At the tail of a small quadcopter, a supply socket of 15.6 x 8.2 mm must be held while people push in and pull out its plug. It lies on the floor plate, its inner end 8 mm behind two round standoffs (6 mm diameter, 25 mm high, 38 mm apart), with its centre 8 mm to one side of the middle. The floor ends 13 mm behind the standoffs, and a top plate is screwed onto them. The same part holds a thin aerial wire 20 mm above the floor, 8 mm to the other side. It sees indoor use, and 100 are made a year.

The standoffs are the strong points here, so the part hangs on them. Two sleeves with 6.4 mm bores slip over the 6 mm posts, and the plates above and below trap them; it needs no screws of its own. The full 25 mm height keeps it from rocking when the plug is pulled.

A 5 mm thick wall joins the sleeves behind the posts, flush with the end of the floor. A notch in its lower edge, 15.9 x 8.5 mm, fits over the socket with 0.3 mm of play, which leaves room for adhesive. A 1.6 mm hole holds the aerial's end.

Sleeves, wall and notch in one piece would need a mould or several set-ups, so at 100 a year it is printed, in tough PETG. It is printed upside down: the notch then opens upward and needs no support.

The part in FreeCAD (millimetres):

```python
"""Tail mount, the way up that it is fitted.

The solid stands on the floor plate's top at z = 0; x runs rearward, with the standoffs at x = 66.
FLOOR_Z and AERIAL_Z are heights from a level 11 below the floor plate's top.
"""

import FreeCAD as App
import Part
from FreeCAD import Vector

LIMB_Z = 5
LIMB_T = 4
MAIN_Z = LIMB_Z + LIMB_T
MAIN_T = 2
STANDOFF_L = 25
FLOOR_Z = MAIN_Z + MAIN_T
TAIL_POST = (66, 19)
SLEEVE_D, SLEEVE_BORE, MOUNT_WALL = 9.4, 6.4, 2.5
TAIL_X, TAIL_T = 74, 5
AERIAL_Y, AERIAL_Z, AERIAL_HOLE = 8, 31, 1.6
PLUG_Y = -8
PLUG_W = 15.6
PLUG_H = 8.2
SIDES = (1, -1)

x, y = TAIL_POST
tail = Part.makeBox(TAIL_T, 2 * y + 2 * MOUNT_WALL, STANDOFF_L, Vector(TAIL_X, -y - MOUNT_WALL, 0))
# the front corners lie within the arms, so only the rear ones are rounded
rear_edges = [
    e for e in tail.Edges
    if abs(e.CenterOfMass.x - (TAIL_X + TAIL_T)) < 1e-6 and abs(e.CenterOfMass.z - STANDOFF_L / 2) < 1e-6
]
tail = tail.makeFillet(1.5, rear_edges)

arms = [
    Part.makeBox(TAIL_X + TAIL_T / 2 - x, 2 * MOUNT_WALL, STANDOFF_L, Vector(x, s * y - MOUNT_WALL, 0))
    for s in SIDES
]
sleeves = [Part.makeCylinder(SLEEVE_D / 2, STANDOFF_L, Vector(x, s * y, 0)) for s in SIDES]
bores = [Part.makeCylinder(SLEEVE_BORE / 2, STANDOFF_L, Vector(x, s * y, 0)) for s in SIDES]
mount = tail.multiFuse(arms + sleeves).removeSplitter()
for bore in bores:
    mount = mount.cut(bore)

socket = Part.makeBox(
    TAIL_T, PLUG_W + 0.3, PLUG_H + 0.3, Vector(TAIL_X, PLUG_Y - (PLUG_W + 0.3) / 2, 0)
)  # XT60 socket
mount = mount.cut(socket)
aerial = Part.makeCylinder(
    AERIAL_HOLE / 2, TAIL_T, Vector(TAIL_X, AERIAL_Y, AERIAL_Z - FLOOR_Z), Vector(1, 0, 0)
)
mount = mount.cut(aerial)

result = mount.removeSplitter()
Part.show(result)
```
